We need the upper housing of a hobby servo, which also mounts it. Use the middle of the lower seam as datum, x toward the output, z up, mm.

- Mounting: panel face at z 2.3, opening 41.5 × 21, four screws on 48 × 10 in 4.5 holes.
- Output, x 10.25: bearing 6 × 10 × 2.5 from z 8.9, with 0.2 float and 224 N; shaft 5.99 passes out. The lever starts at z 14.4.
- Output gear: 16.9 across, to z 5.85. Its 3.4 stop pin, at radius 5.6 and up to z 8.45, must stop 90° either side of +x, at 1.35 N m.
- Bushes, 3.24 × 2, at x −0.35 and −9.35 from z 8.5; up to 157 N.
- A 14.2 wheel at x −0.35 reaches z 8.4.
- Gear deck below the seam, 40.5 × 20.5: its lips, 0.7 thick and up to z 0.8, stand 0.85 in from its outside and set the housing on roughly; its two 1.98 gear pins, in the bushes, dowel it.
- Screws from below: 2.0 at (±17.8, ±7.8), to z 5.2. From above: 1.6 × 16 at (3.3, ±8.3), tips at z −6.2.

Dry, dusty use; 30,000 a year.

Bearing, bushes and stops must all be true to one another, so they belong in one moulding. PA6-GF30 is stiff enough for the mounting tabs and takes tapping screws directly.

The tool parts under the tabs, at the panel face. The tabs are 2.5 mm thick, each with a 1.1 mm rib and a hollow blend at its root. Over the gears the roof rises into a hump with a nominal 1.2 mm wall, which follows the gears instead of filling the whole rectangle.

The bearing seat is a straight 10.0 mm bore, 2.7 mm deep, so the 2.5 mm bearing has its 0.2 mm float. The bush seats are 3.2 mm, a 0.04 mm press.

Two posts hang from the roof, hollowed to the stop pin's own 3.4 mm diameter. The stop force is 1.35 / 0.0056 = 241 N. The hollow meets about 2 mm of the pin's width over about 2 mm of its length, so that is about 60 MPa; a flat post would meet the pin on a line.

The part in build123d (millimetres):

```python
"""Top cover, built from the lower seam (z = 0). Heights named Z_ count from the servo's underside, 24.5 below the seam."""

from math import atan2, cos, degrees, radians, sin, tan
from build123d import *

CASE_L, CASE_W, CASE_H, CASE_R = 40.5, 20.5, 37.5, 0.8
Z_COVER = 24.5
DRAFT = 0.6
STEEP_DRAFT = 1.5
EDGE_R = 0.3
FINE_R = 0.15
SEAM = 0.1
INNER_R = 0.4
LEAD_IN = 0.15
MOUTH_ANGLE = 45
SEAT_ANGLE = 25
RIM = 0.8
LIP = 0.7
LIP_PLAY = 0.05
REBATE_H = 1.0
WALL = RIM + LIP_PLAY + LIP
CASE_SCREW_X = 17.8
CASE_SCREW_Y = 7.8
CASE_SCREW_D = 2.0
CASE_PILOT = 1.7
CASE_PILOT_DEPTH = 6.2
COLUMN_R = 2.1
CASE_SCREWS = [(i * CASE_SCREW_X, j * CASE_SCREW_Y) for i in (1, -1) for j in (1, -1)]
MESH_2 = (0.3, 12, 48)
MESH_4 = (0.4, 12, 41)
X_OUTPUT = 10.25
X_CENTRE = X_OUTPUT - MESH_4[0] * (MESH_4[1] + MESH_4[2]) / 2
X_REAR = X_CENTRE - MESH_2[0] * (MESH_2[1] + MESH_2[2]) / 2
BUSH_SEAT = 3.2
BUSH_L = 2.0
Z_UPPER_BUSH = 33.0
UPPER_BEARING = (6.0, 10.0, 2.5)
Z_UPPER_BEARING = 33.4
END_PLAY = 0.2
STOP_D = 3.4
STOP_PIN_R = 5.6
STOP_ANGLE = 90
Z_TAB, TAB_T, TAB_L, TAB_W, TAB_R = 26.8, 2.5, 54.2, 20.2, 2.0
MOUNT_X, MOUNT_Y, MOUNT_D, MOUNT_SLOT = 48.0, 10.0, 4.5, 2.6
TAB_RIB_L, TAB_RIB_W, TAB_RIB_H = 50.4, 1.3, 1.1
Z_SHOULDER, Z_CAMBER, Z_SHOULDER_END = 31.7, 32.8, 32.2  # the shoulder arches from the motor end to the output end
Z_HUMP, HUMP_W, HUMP_R, HUMP_BLEND, X_SLOPE_TOP, X_SLOPE_FOOT = 35.1, 17.8, 9.6, 6.0, -15.0, -20.1
FOOT_BLEND, TAB_BLEND, COVE_DIP = 1.0, 0.6, 0.02  # hollow blends along the hump's foot and the tabs' roots
PANEL_L, PANEL_W, PANEL_R, PANEL_DEPTH = 4.4, 15.4, 0.6, 0.25
X_LABEL, FRAME_L, FRAME_W, FRAME_R, Z_FRAME, FRAME_RIM, FRAME_DEPTH = -7.3, 11.8, 17.0, 0.9, 36.2, 0.8, 0.3
LABEL_R = 0.6
PAD_D, Z_PAD = 4.4, 35.7
BOSS_D, Z_BOSS, CROWN_D, Z_CROWN, DOME_D, DOME_H = 13.0, 36.5, 11.4, 36.8, 10.2, 0.45
NOSE_D, NOSE_TAPER, SHAFT_HOLE = 8.0, 10, 6.3  # under the horn
BOSS_RIBS, BOSS_RIB_R, BOSS_RIB_W, BOSS_RIB_H = 6, 8.5, 0.9, 0.7
COVER_SCREW_X, COVER_SCREW_Y, Z_COVER_SCREW, COVER_SCREW_BOSS, COVER_SCREW_RECESS = 3.3, 8.3, 34.3, 3.3, 3.7
SMALL_HOLE = 1.75
COVER_SCREWS = [(COVER_SCREW_X, j * COVER_SCREW_Y) for j in (1, -1)]
ROOF, Z_INNER_BOSS, INNER_BOSS_D, OUTPUT_ROOM_R = 1.2, 33.2, 5.6, 8.8
Z_POST, POST_R, POST_FROM, POST_TO, SEAT_RELIEF_D, SEAT_RELIEF_H = 30.75, 5.2, 98, 133, 7.6, 0.15  # stop posts, bearing seat
UP = (Align.CENTER, Align.CENTER, Align.MIN)


def polar(r, angle):
    return r * cos(radians(angle)), r * sin(radians(angle))


def turned(*points):
    """Half section of a round piece, from (radius, height) points."""
    with BuildSketch(Plane.XZ) as section:
        Polygon(*points, align=None)
    return section.sketch


def sector(centre, inner, outer, middle, half):
    """Wedge about a centre, between two radii."""
    with BuildSketch() as wedge:
        with Locations(centre):
            Polygon((0, 0), polar(3 * outer, middle - half), polar(3 * outer, middle + half), align=None)
            Circle(outer, mode=Mode.INTERSECT)
            if inner:
                Circle(inner, mode=Mode.SUBTRACT)
    return wedge.sketch


def corners(radius):
    """The case's four corners, out to a radius round each screw."""
    with BuildSketch() as plan:
        with GridLocations(CASE_L, CASE_W, 2, 2):
            RectangleRounded(CASE_L - 2 * (CASE_SCREW_X - radius), CASE_W - 2 * (CASE_SCREW_Y - radius), radius)
    return plan.sketch


def room(wall, column=COLUMN_R, bosses=()):
    """Inside of a moulded layer, between its walls and screw columns."""
    with BuildSketch() as plan:
        Rectangle(CASE_L - 2 * wall, CASE_W - 2 * wall)
        add(corners(column), mode=Mode.SUBTRACT)
        if bosses:
            with Locations(*bosses):
                Circle(COVER_SCREW_BOSS / 2, mode=Mode.SUBTRACT)
    return plan.sketch


def post(diameter, height, angle=DRAFT):
    """Drafted boss or core pin that stands on z = 0, or hangs from it."""
    end = diameter / 2 - abs(height) * tan(radians(angle))
    with BuildPart() as pin:
        revolve(turned((0, 0), (diameter / 2, 0), (end, height), (0, height)), Axis.Z)
    return pin.part


def drafted(plan, height, angle=DRAFT):
    """A level sketch extruded up or down, its sides leaning in from it."""
    way, solids = Vector(0, 0, 1 if height > 0 else -1), []
    for face in plan.faces():
        solid = Solid.extrude(face, (0, 0, height))
        sides = [f for f in solid.faces() if f.bounding_box().size.Z > abs(height) / 2]
        solids.append(solid.draft(sides, Plane(face.center(), z_dir=way), angle))
    return Part(solids)


def rounded(plan, height, radius, angle=DRAFT):
    """A drafted pad or rib, rounded along its top."""
    return Part([solid.fillet(radius, solid.faces().sort_by(Axis.Z)[-1].edges()) for solid in drafted(plan, height, angle).solids()])


def tray(plan, depth):
    """A drafted pocket, rounded along its floor."""
    pocket = drafted(plan, depth).solid()
    return pocket.fillet(INNER_R, pocket.faces().sort_by(Axis.Z)[-1 if depth > 0 else 0].edges())


SLOPE = degrees(atan2(Z_HUMP - Z_SHOULDER, X_SLOPE_TOP - X_SLOPE_FOOT))
SLOPE_PLANE = Plane(((X_SLOPE_TOP + X_SLOPE_FOOT) / 2, 0, (Z_HUMP + Z_SHOULDER) / 2 - Z_COVER)).rotated((0, -SLOPE, 0))


def hump(wall):
    """The raised gear housing of the top cover or, with a wall, the room in it."""
    foot = Z_SHOULDER - wall - INNER_R
    with BuildPart() as raised:
        with BuildSketch(Plane.XY.offset(foot - Z_COVER)) as plan:
            with Locations((X_OUTPUT, 0)):
                Rectangle(X_OUTPUT - X_SLOPE_FOOT - FINE_R, HUMP_W - 2 * wall, align=(Align.MAX, Align.CENTER))
                Circle(HUMP_R - wall)
            fillet([v for v in plan.vertices() if 0 < v.X < X_OUTPUT - 1], HUMP_BLEND)
        add(drafted(plan.sketch, Z_HUMP - wall - foot, STEEP_DRAFT))
        split(bisect_by=SLOPE_PLANE.offset(-wall - PANEL_DEPTH if wall else 0), keep=Keep.BOTTOM)
        slope = raised.faces().filter_by(SLOPE_PLANE)[0].edges().sort_by(Axis.Z)[-3:-1]
        fillet(raised.edges().group_by(Axis.Z)[-1] + slope, EDGE_R)
    return raised.part


def cove(radius):
    """Section of a hollow blend in the corner between +x and +y; its ends dip just under both faces."""
    with BuildSketch() as section:
        with Locations((-SEAM, -SEAM)):
            Rectangle(radius + SEAM, radius + SEAM, align=(Align.MIN, Align.MIN))
        with Locations((radius - COVE_DIP, radius - COVE_DIP)):
            Circle(radius, mode=Mode.SUBTRACT)
    return section.sketch


level = lambda z: Plane.XY.offset(z - Z_COVER)
at = lambda z, *spots: [(x, y, z - Z_COVER) for x, y in spots]
output, pins, ceiling = (X_OUTPUT, 0), [(X_CENTRE, 0), (X_REAR, 0)], Z_HUMP - ROOF
with BuildPart() as headroom:
    add(hump(ROOF))
    add(drafted(room(WALL, bosses=COVER_SCREWS), Z_HUMP - Z_COVER), mode=Mode.INTERSECT)
    add(tray(room(WALL, bosses=COVER_SCREWS), Z_SHOULDER - ROOF - Z_COVER))
    add(drafted(room(RIM, bosses=COVER_SCREWS), REBATE_H))
    with Locations(*at(Z_COVER, output)):
        add(post(2 * OUTPUT_ROOM_R, Z_POST - Z_COVER))
with BuildPart() as cover:
    with BuildSketch(level(Z_TAB)) as outline:
        RectangleRounded(CASE_L, CASE_W, CASE_R)
    add(drafted(outline.sketch, Z_HUMP - Z_TAB))
    with BuildSketch(Plane.XZ) as arch:
        with BuildLine():
            camber = ThreePointArc((-CASE_L / 2, Z_SHOULDER - Z_COVER), (0, Z_CAMBER - Z_COVER), (CASE_L / 2, Z_SHOULDER_END - Z_COVER))
            Polyline(camber @ 1, (CASE_L / 2, CASE_H - Z_COVER), (-CASE_L / 2, CASE_H - Z_COVER), camber @ 0)
        make_face()
    extrude(arch.sketch, CASE_W, both=True, mode=Mode.SUBTRACT)
    fillet(cover.faces().sort_by(Axis.Z)[-1].edges(), EDGE_R)
    add(drafted(outline.sketch, Z_COVER - Z_TAB))
    # slotted mounting tabs, each with a rib
    with BuildSketch(level(Z_TAB)) as tabs:
        RectangleRounded(TAB_L, TAB_W, TAB_R)
        with GridLocations(MOUNT_X, MOUNT_Y, 2, 2):
            Circle(MOUNT_D / 2, mode=Mode.SUBTRACT)
        with GridLocations(TAB_L, MOUNT_Y, 2, 2):
            Rectangle(TAB_L - MOUNT_X, MOUNT_SLOT, mode=Mode.SUBTRACT)
    add(rounded(tabs.sketch, TAB_T, FINE_R))
    root = Plane((CASE_L / 2 - (TAB_T + TAB_BLEND) * tan(radians(DRAFT)), 0, Z_TAB + TAB_T - Z_COVER), x_dir=(1, 0, 0), z_dir=(0, -1, 0))
    mirror(extrude(root * cove(TAB_BLEND), CASE_W / 2 - CASE_R, both=True), Plane.YZ)
    with BuildSketch(level(Z_TAB + TAB_T)) as rib:
        SlotOverall(TAB_RIB_L, TAB_RIB_W)
    add(rounded(rib.sketch, TAB_RIB_H, EDGE_R, STEEP_DRAFT))
    # gear hump with its sloped panel, the label's frame and the pad over the centre pin
    add(hump(0))
    arch_axis = Axis(Plane.XZ.from_local_coords(camber.arc_center), (0, -1, 0))
    radial = (Vector(COVER_SCREW_X, 0, Z_CAMBER - Z_COVER) - arch_axis.position).normalized()
    flank = HUMP_W / 2 - (Z_CAMBER - Z_SHOULDER + FOOT_BLEND) * tan(radians(STEEP_DRAFT))
    foot = Plane(arch_axis.position + radial * camber.radius + (0, flank, 0), x_dir=(0, 1, 0), z_dir=Vector(0, 1, 0).cross(radial))
    blend = revolve(foot * cove(FOOT_BLEND), arch_axis, degrees((COVER_SCREW_X + CASE_L / 2) / camber.radius), mode=Mode.PRIVATE)
    blend = split(blend, SLOPE_PLANE.offset(-EDGE_R), Keep.BOTTOM, mode=Mode.PRIVATE)
    add([blend, mirror(blend, Plane.XZ, mode=Mode.PRIVATE)])
    with BuildSketch(SLOPE_PLANE) as panel:
        RectangleRounded(PANEL_L, PANEL_W, PANEL_R)
    extrude(panel.sketch, PANEL_DEPTH / cos(radians(SLOPE)), dir=(0, 0, -1), mode=Mode.SUBTRACT)
    with BuildSketch(level(Z_HUMP - EDGE_R)) as frame:
        with Locations((X_LABEL, 0)):
            RectangleRounded(FRAME_L, FRAME_W, FRAME_R)
    add(drafted(frame.sketch, Z_FRAME - Z_HUMP + EDGE_R, STEEP_DRAFT))
    fillet(cover.edges().group_by(Axis.Z)[-1], FINE_R)
    with BuildSketch(level(Z_FRAME)) as recess:
        with Locations((X_LABEL, 0)):
            RectangleRounded(FRAME_L - 2 * FRAME_RIM, FRAME_W - 2 * FRAME_RIM, LABEL_R)
    add(drafted(recess.sketch, -FRAME_DEPTH, STEEP_DRAFT), mode=Mode.SUBTRACT)
    with Locations(*at(Z_HUMP, pins[0])):
        add(post(PAD_D, Z_PAD - Z_HUMP, STEEP_DRAFT))
    # stepped and domed shaft boss with six ribs
    with Locations(*at(Z_HUMP, output)):
        add(post(BOSS_D, Z_BOSS - Z_HUMP, STEEP_DRAFT))
    with Locations(*at(Z_BOSS, output)):
        add(post(CROWN_D, Z_CROWN - Z_BOSS, STEEP_DRAFT))
    with Locations(*at(Z_CROWN, output)):
        Cone(DOME_D / 2, SHAFT_HOLE / 2, DOME_H, align=UP)
        add(post(NOSE_D, CASE_H - Z_CROWN, NOSE_TAPER))
    with BuildSketch(level(Z_HUMP)) as ribs:
        with Locations(output), PolarLocations(BOSS_RIB_R, BOSS_RIBS):
            Rectangle(BOSS_RIB_R - CROWN_D / 2, BOSS_RIB_W, align=(Align.MAX, Align.CENTER))
    add(rounded(ribs.sketch, BOSS_RIB_H, FINE_R, STEEP_DRAFT))
    with Locations(*at(Z_SHOULDER - EDGE_R, *COVER_SCREWS)):
        add(post(COVER_SCREW_BOSS, Z_COVER_SCREW - Z_SHOULDER + EDGE_R))
    # gear room, with two stop posts that cup the stop pin, and pads under the screw recesses
    add(headroom.part, mode=Mode.SUBTRACT)
    with BuildSketch(level(ceiling)) as stops:
        for side in (1, -1):
            add(sector(output, POST_R, HUMP_W / 2 - EDGE_R, side * (POST_FROM + POST_TO) / 2, (POST_TO - POST_FROM) / 2))
            with Locations(Vector(output) + polar(STOP_PIN_R, side * STOP_ANGLE)):
                Circle(STOP_D / 2, mode=Mode.SUBTRACT)
    add(drafted(stops.sketch, Z_POST - ceiling))
    with BuildSketch(level(ceiling)) as pads:
        with Locations(*COVER_SCREWS):
            Circle(COVER_SCREW_RECESS / 2 + RIM)
        Rectangle(CASE_L, HUMP_W - ROOF, mode=Mode.INTERSECT)
    add(drafted(pads.sketch, Z_INNER_BOSS - ceiling, STEEP_DRAFT))
    # screw holes
    with Locations(*at(Z_COVER_SCREW, *COVER_SCREWS)):
        add(post(COVER_SCREW_RECESS, Z_FRAME - Z_COVER_SCREW, -STEEP_DRAFT), mode=Mode.SUBTRACT)
        add(post(SMALL_HOLE, Z_COVER - Z_COVER_SCREW, -DRAFT), mode=Mode.SUBTRACT)
    with Locations(*at(Z_COVER, *CASE_SCREWS)):
        add(post(CASE_PILOT, CASE_PILOT_DEPTH), mode=Mode.SUBTRACT)
        add(post(CASE_SCREW_D + SEAM, EDGE_R, MOUTH_ANGLE), mode=Mode.SUBTRACT)
    # seats of the pin bushes and the upper bearing
    with Locations(*at(ceiling, *pins)):
        add(post(INNER_BOSS_D, Z_INNER_BOSS - ceiling, STEEP_DRAFT))
    with Locations(*at(Z_INNER_BOSS, *pins)):
        Cylinder(BUSH_SEAT / 2, Z_UPPER_BUSH + BUSH_L - Z_INNER_BOSS, align=UP, mode=Mode.SUBTRACT)
        add(post(BUSH_SEAT + 2 * LEAD_IN, EDGE_R, MOUTH_ANGLE), mode=Mode.SUBTRACT)
    _, outside, width = UPPER_BEARING
    with Locations(*at(ceiling, output)):
        add(post(outside + 2 * ROOF, Z_UPPER_BEARING - ceiling, STEEP_DRAFT))
    with Locations(*at(Z_UPPER_BEARING, output)):
        Cylinder(outside / 2, width + END_PLAY, align=UP, mode=Mode.SUBTRACT)
        add(post(outside + 2 * LEAD_IN, 2 * EDGE_R, SEAT_ANGLE), mode=Mode.SUBTRACT)
        Cylinder(SEAT_RELIEF_D / 2, width + END_PLAY + SEAT_RELIEF_H, align=UP, mode=Mode.SUBTRACT)
        Cylinder(SHAFT_HOLE / 2, CASE_H - Z_UPPER_BEARING, align=UP, mode=Mode.SUBTRACT)

result = cover.part
```
